Moving table of an air slide; it carries tools on its front and top. Datum: front face, centre line, housing base (z 0); x to the rear.

- Tools: four M3 in front, 9 by 15 mm, centred at z 14.5; two M3 on top, at x 13.5 and 33.5.
- Drive at z 14.5: a 7 mm nut, 3 mm long, then a 4.8 mm spigot, 2.85 mm long, ending at a hexagon's face at x 6. The table must float 0.2 mm sideways between nut and hexagon; nothing may stand out in front.
- Guide carriage: top at z 35.2, 13.4 mm wide, x 11.1 to 48.9, with 2.1 mm of plates and screw heads at each end. Four M2 threads, 17 by 6.2 mm, centred at x 30; screws 3 mm long. Under the table's two top threads it has 3.4 mm holes, 1 mm deep, for the tips of the load screws.
- Housing: 16 mm wide, top at z 31, front at x 8.5 when retracted. Plates may be bolted flush to its flanks.
- Height up to 43 mm; light.
- Loads: 150 N on top, 28 N thrust.
- 2,000 a year.

Tools in front and a guide on top make an L. Sawing slices from an aluminium angle leaves far less to mill than a block would. The 6061-T6 is then machined from six sides and anodised.

The front plate is 6 mm thick. An 11.6 mm counterbore, 3.3 mm deep, hides the nut and leaves a 2.7 mm web. On the 2.85 mm spigot that gives 0.15 mm of end float, and the 5.2 mm hole gives 0.2 mm to each side.

The top leg is 7.5 mm thick and ends at z 39. A 13.5 mm channel locates the carriage; its 3.2 mm corner radii suit a sturdy cutter. Above it 3.8 mm remains, tapped right through for the load screws. They go 4 to 4.5 mm deep, with their tips in the carriage's holes; beyond 4.8 mm they would press on the carriage.

Counterbores 3 mm deep sink the four guide screws and let them reach 2.2 mm into the carriage. Only 0.8 mm of web stays under their heads.

The width is 15.6 mm, so the table runs 0.2 mm clear of a plate on either flank.

The model, in build123d:

```python
"""Table."""

from build123d import *

WIDTH, HEIGHT = 16, 39
ROD_Z = 14.5
EDGE = 0.3  # broken outer edges
MOUTH, FINE_MOUTH = 0.25, 0.1  # countersinks of tapped and counterbored holes
TABLE_L, LEG_T, PLATE_T, PLATE_Z, TABLE_FILLET, TOE_R = 51, 7.5, 6, 1, 0.2, 1
TABLE_W = WIDTH - 0.4  # runs clear of a plate that either flank of the body is bolted to
LEG_Z = HEIGHT - LEG_T
LOAD_M, FRONT_PATTERN, TOP_HOLES = 3, (9, 15), (13.5, 33.5)  # for 2 Nm, screws pass right through the top threads: 4 to 4.5 deep
NUT_BORE_D, NUT_BORE_DEPTH, NUT_BORE_EDGE = 11.6, 3.3, 0.2
ROD_HOLE_D = 5.2  # the coupling floats in it, 0.2 to each side
GUIDE_CENTRE = 30
GUIDE_PATTERN = (17, 6.2)
GUIDE_BORE_D, GUIDE_BORE_DEPTH, GUIDE_BORE_EDGE = 4.3, 3, 0.15
GUIDE_HOLE_D = 2.4
CHANNEL_W, CHANNEL_Z, CHANNEL_START, CHANNEL_R = 13.5, 35.2, 7, 3.2


def corners(pattern):
    return [(a * pattern[0] / 2, b * pattern[1] / 2) for a, b in ((-1, -1), (1, -1), (1, 1), (-1, 1))]


def facing(normal, points):
    """Places on a face that looks along normal."""
    return Locations(*[Plane(origin=p, z_dir=normal) for p in points])


def sunk_hole(d, depth, mouth=MOUTH):
    """A flat-bottomed hole with a countersunk mouth; a thread, at its major diameter."""
    CounterSinkHole(d / 2, d / 2 + mouth, depth, counter_sink_angle=90)


def table_profile():
    """The L, x along and z up."""
    with BuildSketch() as profile:
        Polygon((0, PLATE_Z), (PLATE_T, PLATE_Z), (PLATE_T, LEG_Z), (TABLE_L, LEG_Z), (TABLE_L, HEIGHT), (0, HEIGHT), align=None)
        fillet(profile.vertices().sort_by_distance((PLATE_T, LEG_Z, 0))[0], TABLE_FILLET)
        fillet(profile.vertices().sort_by_distance((PLATE_T, PLATE_Z, 0))[0], TOE_R)
    return profile.sketch


with BuildPart() as table:
    extrude(Plane.XZ * table_profile(), TABLE_W / 2, both=True)
    across = [e for e in table.edges().filter_by(Axis.Y) if abs(e.center().X - PLATE_T) > 2 * TOE_R]
    chamfer([*table.faces().filter_by(Plane.XZ).edges(), *across], EDGE)
    # channel for the carriage
    with BuildSketch(Plane.XY.offset(CHANNEL_Z)):
        with Locations((CHANNEL_START, 0)):
            RectangleRounded(TABLE_L, CHANNEL_W, CHANNEL_R, align=(Align.MIN, Align.CENTER))
    extrude(amount=PLATE_Z - CHANNEL_Z, mode=Mode.SUBTRACT)
    # lead-in at its rear end
    with BuildSketch(Plane.YZ.offset(TABLE_L - EDGE)):
        with Locations((0, CHANNEL_Z)):
            Rectangle(CHANNEL_W, LEG_T, align=(Align.CENTER, Align.MAX))
    extrude(amount=2 * EDGE, taper=-45, mode=Mode.SUBTRACT)
    # top: load threads and guide screws
    with Locations(*[(x, 0, HEIGHT) for x in TOP_HOLES]):
        sunk_hole(LOAD_M, LEG_T)
    with Locations(*[(GUIDE_CENTRE + x, y, HEIGHT) for x, y in corners(GUIDE_PATTERN)]):
        sunk_hole(GUIDE_BORE_D, GUIDE_BORE_DEPTH, GUIDE_BORE_EDGE)
        Hole(GUIDE_HOLE_D / 2, LEG_T)
    # front: load threads and rod coupling
    with facing((-1, 0, 0), [(0, y, ROD_Z + z) for y, z in corners(FRONT_PATTERN)]):
        sunk_hole(LOAD_M, PLATE_T + 1)
    with facing((-1, 0, 0), [(0, 0, ROD_Z)]):
        sunk_hole(NUT_BORE_D, NUT_BORE_DEPTH, NUT_BORE_EDGE)
        with Locations((0, 0, -NUT_BORE_DEPTH)):
            sunk_hole(ROD_HOLE_D, PLATE_T, FINE_MOUTH)

result = table.part
```
